Four posts in each crystal-growing furnace carry up to 2,100 A from water-cooled copper studs in the chamber floor to the heaters, in hot argon at 20 mbar where no metal is allowed; that makes 400 a year. With the floor as datum, each stud is M36 x 4 and rises up to 60 mm from a flat copper face; a brittle insulating bush of 71 mm bore stands round the post's lower end up to 60 mm, and above it a sleeve of 110 mm bore reaches 370 mm. The posts go in before the sleeves but after a spill tray, whose collars of 128 mm bore stand round them up to 360 mm. The heater's conductor lies on the post at 390 mm, held by an M36 x 4 bolt that enters 40 to 50 mm, and at least 8 mm must stay free between post and sleeve.

Graphite carries the current and stands the heat, and it turns well from bar. The post has two diameters.

- **Neck, 70 mm.** It passes the bush with 0.5 mm a side. Round the 36 mm thread 2,830 mm² remain, so 2,100 A is 0.74 A/mm² even if the stud carried none of it.
- **Shoulder at 62 mm.** It stays 2 mm above the bush. The post therefore tightens on the copper face alone and never squeezes the ceramic.
- **Body, 90 mm.** It leaves 10 mm to the sleeve and carries 0.33 A/mm² where it is solid.

Both ends have M36 x 4 threads 60 mm deep, with the core hole running 12 mm further so the tap has run-out. A 4 mm cross hole opens each blind end, because trapped air would leak out slowly under vacuum. Two flats, 80 mm apart and 25 mm high, take a spanner at the top, the only end that can be reached once the tray is in.

The model, in FreeCAD:

```python
"""Electrode."""

import FreeCAD as App
import Part
from FreeCAD import Vector

EDGE = 1  # chamfer round both ends
POST_D, POST_NECK, POST_H = 90, 70, 390
POST_AF, POST_FLAT_H = 80, 25  # spanner flats
SOCKET_L, VENT_D = 60, 4  # M36 x 4, below for the puller's water-cooled feedthrough, above for the bolt
BUSH_H = 60
SHOULDER_H = BUSH_H + 2  # clear of the bush, so that the electrode seats on its feedthrough alone
BOLT_D = 36
BOLT_P = 4
RUN_OUT = 3  # pitches of core hole beyond each blind thread
VENT_HEIGHTS = (SOCKET_L + 2 * BOLT_P, POST_H - SOCKET_L - 2 * BOLT_P)

neck = Part.makeCylinder(POST_NECK / 2, SHOULDER_H)
body = Part.makeCylinder(POST_D / 2, POST_H - SHOULDER_H, Vector(0, 0, SHOULDER_H))
post = neck.fuse(body).removeSplitter()
ends = [e for e in post.Edges if min(abs(e.CenterOfMass.z), abs(e.CenterOfMass.z - POST_H)) < 1e-3]
post = post.makeChamfer(EDGE, ends)

for y in (POST_AF / 2, -POST_AF / 2 - POST_D):
    corner = Vector(-POST_D, y, POST_H - POST_FLAT_H)
    post = post.cut(Part.makeBox(2 * POST_D, POST_D, POST_FLAT_H, corner))

for z, inward in ((POST_H, Vector(0, 0, -1)), (0, Vector(0, 0, 1))):
    base = Vector(0, 0, z)
    post = post.cut(Part.makeCylinder(BOLT_D / 2, SOCKET_L, base, inward))
    post = post.cut(Part.makeCylinder((BOLT_D - BOLT_P) / 2, SOCKET_L + RUN_OUT * BOLT_P, base, inward))

for z in VENT_HEIGHTS:
    post = post.cut(Part.makeCylinder(VENT_D / 2, POST_D, Vector(0, 0, z), Vector(1, 0, 0)))

result = post
Part.show(result)
```
